Electronics sit on top of a refrigerated cabinet's foam, on a deck at z 1,243 that also closes the foam from above; 1,000 decks a year are needed, for warm, dry air. With x from the cabinet's middle, y from its front face and z from the ground, the shell is 648.2 mm wide inside and its side vents and front cable opening start at z 1,248; the back skin starts at y 540.8, with 2.9 mm tapping screws at x -280, 60 and 280, z 1,233, and the upper hinge's backing plate, loaded with a twist of 32 N·m about the vertical, ends against the front at z 1,228. The deck carries a circuit board with M3 screws at x -209 and -51, y 356 and 444, and five M4 earth studs at x -270, y 470, at x -15, y 460 and 500, and at x 130, y 440 and 500, while two 16 mm lamp sleeves, which take their own nuts, rise through it to z 1,244.8 at x ±152.5, y 72.

Wiring, air and foam all meet here, so the edges decide the shape. I fold a tray from laser-cut 0.91 mm DC01, weld it into the shell and powder coat both together.

The edges turn down 15 mm. Turned up, they would cover the lowest 9 mm of the vents and the cable opening. Turned down, the front edge reaches z 1,228, where it can be welded to the hinge's backing plate and share its load. The rear edge has three 2.2 mm pilot holes for the back skin's tapping screws.

The lamp sleeves pass through 18 mm holes, with 1 mm of room all round. They stand 1.8 mm above the deck, so their nuts clamp the sleeves and don't pull on the sheet. Foam would rise through these 1 mm rings and through the 1.8 mm notches at the tray's four corners, so I have all six places closed from above with aluminium foil tape, after painting and before foaming. In the corners the tape laps onto the shell, and at the back it also turns down onto the back skin, which ends 3 mm below the deck's upper face. Over the sleeves it is peeled off once the foam has set, to clear the way for their nuts.

Four 3.6 mm holes suit M3 weld nuts for the board, because 0.91 mm of sheet holds under two turns of thread. Five 4.5 mm holes take the earth studs.

The model, in build123d:

```python
"""Deck. x and y are the cabinet's; z = 0 is the deck's upper face, 1,243 above the ground."""

from build123d import *

T = 0.91
T_INOX = 0.76
NUT_HOLE = {3: 3.6, 4: 4.8, 5: 5.8, 6: 7}  # hole over a weld nut, by its thread
TAPPING_PILOT = 2.2
W = 650
LIP = 15
ROOF_Z, DECK_Z, LINER_Y, WALL_T = 292, 1243, 490, 50  # the foamed box, with a service chase behind it
FOAM_Y = LINER_Y + T_INOX + WALL_T
INNER_W, DECK_D, DECK_Y = W - 2 * T, FOAM_Y - T, (FOAM_Y + T) / 2
LINER_Z = 750
SKIN_SCREWS = [(x, z - LINER_Z) for x in (-280, 60, 280) for z in (ROOF_Z + 7, DECK_Z - 10)]
LAMP_L = 288
LAMP_Y = 72
HOLDERS = [(s * (LAMP_L / 2 + 8.5), LAMP_Y) for s in (-1, 1)]
SLEEVE_D = 16
POWER_AT = (-130, 400)
POWER_HOLES = [(x, y) for x in (-79, 79) for y in (-44, 44)]
POWER_SCREWS = [(POWER_AT[0] + x, POWER_AT[1] + y) for x, y in POWER_HOLES]
EARTH_STUDS = [(-270, 470), (-15, 460), (-15, 500), (130, 440), (130, 500)]


def fold(plane, corners, t, span, radii=None):
    """Sheet folded round its outside corners, lying to their left, over a span along the plane's normal."""
    with BuildPart() as sheet:
        with BuildSketch(plane.offset(span[0])) as section:
            with BuildLine():
                Polyline(*corners)
                offset(amount=t, side=Side.LEFT)
            make_face()
            for corner, outside in zip(corners[1:-1], radii or [2 * t] * len(corners)):
                for nearest, radius in ((1, outside - t), (0, outside)):
                    fillet(section.vertices().sort_by_distance(corner)[nearest], radius)
        extrude(amount=span[1] - span[0], dir=plane.z_dir)
    return sheet.part


def about(length):
    return -length / 2, length / 2


def pan(w, d, h, t):
    """A floor on z = 0 with four walls folded up."""
    with BuildPart() as sheet:
        for plane, across, along in ((Plane.XZ, w, d), (Plane.YZ, d, w)):
            add(fold(plane, [(-across / 2, h), (-across / 2, 0), (across / 2, 0), (across / 2, h)], t, about(along - 4 * t)))
    return sheet.part


def facing_back(x, y, z):
    return Location((x, y, z), (-90, 0, 0))


def facing_down(x, y, z):
    return Location((x, y, z), (180, 0, 0))


with BuildPart() as deck:
    add(facing_down(0, DECK_Y, 0) * pan(INNER_W, DECK_D, LIP, T))
    with Locations(*HOLDERS):
        Hole(SLEEVE_D / 2 + 1)  # the rings round the sleeves and the corner notches are taped over before foaming
    with Locations(*EARTH_STUDS):
        Hole(4.5 / 2)
    with Locations(*POWER_SCREWS):
        Hole(NUT_HOLE[3] / 2)
    with Locations(*[facing_back(x, FOAM_Y, LINER_Z + y - DECK_Z) for x, y in SKIN_SCREWS[1::2]]):
        Hole(TAPPING_PILOT / 2, T)

result = deck.part
```
